This cuff passes a walking exoskeleton's drive force to the wearer's thigh. The thigh, about 120 mm wide, enters from the front and is tied in with tape. Six cuffs a year; the same piece must fit either leg.

Datum: midway between tube and bar, at mid-height; x toward the outer tube, y back, z up.

- Outer tube: touches at x = 68. Holes for M4 at z = ±34 and for M5 at z = 0.
- Inner bar: flat, 18 mm wide, touches at x = -68. Five 4 mm rivets at z = 0, ±20 and ±40.
- Stiffening rib behind: 10 mm high at z = 0, 68 mm radius about y = 4, with one rivet 158° round from the tube.
- Foam pads, 6 mm thick, are glued inside at both flanks.
- Load: 54 N m of hip torque acting 297 mm below the hip, so 180 N forward or back.
- Bare hands and skin touch its edges.

Between tube and bar there are 136 mm. Less two pads of 6 mm and the sheet itself, 121.6 mm remain for the thigh.

The cuff is a U of 1.2 mm sheet, 108 mm high: a half round behind, then straight flanks running forward to y = -25. The front stays fully open for the limb. Sheet this thin would spread under 180 N on its own, but the rib backs it, so more thickness would only add mass.

5052-H32 rolls cold without cracking. The blank is laser-cut with all its holes and then rolled, which needs no tool for six a year.

Three 6 mm holes in each flank, 7 mm from the front edge, take the tapes at top, middle and bottom. The front corners are rounded to 5 mm, as they meet the skin first. Square and straight from the laser, the sheet's edges would cut skin and fray the tapes, so the outline and the tape holes are deburred and rounded to 0.5 mm on both faces, while the blank is still flat. The screw and rivet holes are only deburred, as such rounding would leave them 0.2 mm of the 1.2 mm sheet to bear on. All the holes lie evenly about mid-height, so one piece turned over fits the other leg.

The model, in build123d:

```python
"""Thigh cuff. Origin: its middle. It is turned over for the right leg."""

import math
from build123d import *

CLEAR = {3: 3.4, 4: 4.5, 5: 5.5, 6: 6.6}
RIVET_HOLE = 4.2
CUFF_T, CUFF_FRONT, CUFF_MIDDLE, LACE_Y, LACE_HOLE = 1.2, -25, 4, -18, 6
CUFFS = {"Thigh": (68, -243, 108), "Calf": (55, -101, 108)}
CUFF_SCREWS, CUFF_RIVETS, CUFF_LACES = (20, 88), (14, 34, 54, 74, 94), (12, 54, 96)  # below the top
RIB_Z = 54
RIB_RIVET = 158
CUFF_EDGE = 0.5  # rounding of the outline and the tape holes, on both faces
X, Y, Z = Vector(1, 0, 0), Vector(0, 1, 0), Vector(0, 0, 1)


def corner_path(corners, closed=True):
    """Lines and arcs along (a, b, radius) corners."""
    spots, edges, legs = [Vector(c[0], c[1]) for c in corners], [], []
    for k, (here, corner) in enumerate(zip(spots, corners)):
        radius = corner[2] if len(corner) > 2 and (closed or 0 < k < len(spots) - 1) else 0
        if not radius:
            legs.append((here, None, here))
            continue
        back, on = (spots[k - 1] - here).normalized(), (spots[(k + 1) % len(spots)] - here).normalized()
        half = math.acos(back.dot(on)) / 2
        reach = radius / math.tan(half)
        legs.append((here + back * reach, here + (back + on).normalized() * (radius / math.sin(half) - radius), here + on * reach))
    for k, (start, middle, end) in enumerate(legs):
        if middle is not None:
            edges.append(Edge.make_three_point_arc(start, middle, end))
        if (closed or k < len(legs) - 1) and (legs[(k + 1) % len(legs)][0] - end).length > 1e-5:
            edges.append(Edge.make_line(end, legs[(k + 1) % len(legs)][0]))
    return Wire(edges)


def outline(corners):
    """A face with rounded corners."""
    face = Face(corner_path(corners))
    return face if face.normal_at().Z > 0 else -face


def both_halves(corners):
    return corners + [(-c[0], *c[1:]) for c in reversed(corners)]


def half_section(points):
    """The half section of a turned piece, from (diameter, z) points."""
    return Plane.XZ * outline([(d / 2, z) for d, z in points])


def band(line, thickness, radius):
    """The edge view of bent sheet about its middle line; radius is the inner one."""
    spots, sides = [Vector(*p) for p in line], []
    for hand in (1, -1):
        side = []
        for k, here in enumerate(spots):
            a = (here - spots[k - 1] if k else spots[1] - here).normalized()
            b = (spots[k + 1] - here).normalized() if k < len(spots) - 1 else a
            spot = here + Z.cross(a + b) * (hand * thickness / 2 / (1 + a.dot(b)))
            side.append((spot.X, spot.Y, (radius + thickness * (a.cross(b).Z * hand < 0)) * (0 < k < len(spots) - 1)))
        sides += side[::hand]
    return outline(sides)


def at(x, y, z, way=Z):
    """A place whose z points the given way."""
    way = Vector(way).normalized()
    return Plane((x, y, z), x_dir=Y if abs(way.X) > 0.9 else Y.cross(way) if abs(way.Y) < 0.9 else X - way * way.X, z_dir=way).location


def drilled(places, d, depth, mouth=0):
    """Holes that go in against each place's z; mouth is the diameter of a 90 degree countersink."""
    tool = Solid.revolve(half_section([(0, 0), *([(mouth, 0), (d, (d - mouth) / 2)] if mouth else [(d, 0)]), (d, -depth), (0, -depth)]), 360, Axis.Z)
    return [place * tool for place in places]


def cuff_line(limb):
    radius = CUFFS[limb][0] - CUFF_T / 2
    return both_halves([(radius, CUFF_FRONT), (radius, CUFF_MIDDLE + radius)])


def rib_rivet(limb):
    """On the outside of the cuff, from its middle."""
    way = Rot(0, 0, RIB_RIVET) * Pos(1, 0, 0)
    return at(*(Y * CUFF_MIDDLE + way.position * CUFFS[limb][0]), way.position)


limb = "Thigh"

radius, _, height = CUFFS[limb]
with BuildPart() as cuff:
    extrude(band(cuff_line(limb), CUFF_T, radius - CUFF_T), amount=height / 2, both=True)
    with BuildSketch(Plane.YZ):
        add(outline([(CUFF_FRONT, height / 2, 5), (CUFF_FRONT, -height / 2, 5), (100, -height / 2), (100, height / 2)]))
    extrude(amount=100, both=True, mode=Mode.INTERSECT)
    add(drilled([at(100, LACE_Y, height / 2 - z, X) for z in CUFF_LACES], LACE_HOLE, 200), mode=Mode.SUBTRACT)
    # All edges but those across the sheet's thickness, and the upright ones where the flanks run into the half round
    fillet([e for e in cuff.edges() if e.length > 2 * CUFF_T and (e.center().Y < CUFF_MIDDLE - 1 or abs(e.center().Z) > 1)], CUFF_EDGE)
    # The screw and rivet holes come after it, as they are only deburred
    add(drilled([at(radius, 0, height / 2 - z, X) for z in CUFF_SCREWS], CLEAR[4], 5) + drilled([at(-radius, 0, height / 2 - z, -X) for z in CUFF_RIVETS], RIVET_HOLE, 5), mode=Mode.SUBTRACT)
    add(drilled([at(radius, 0, height / 2 - RIB_Z, X)], CLEAR[5], 5) + drilled([rib_rivet(limb) * Pos(0, 0, 1)], RIVET_HOLE, 5), mode=Mode.SUBTRACT)

result = cuff.part
```
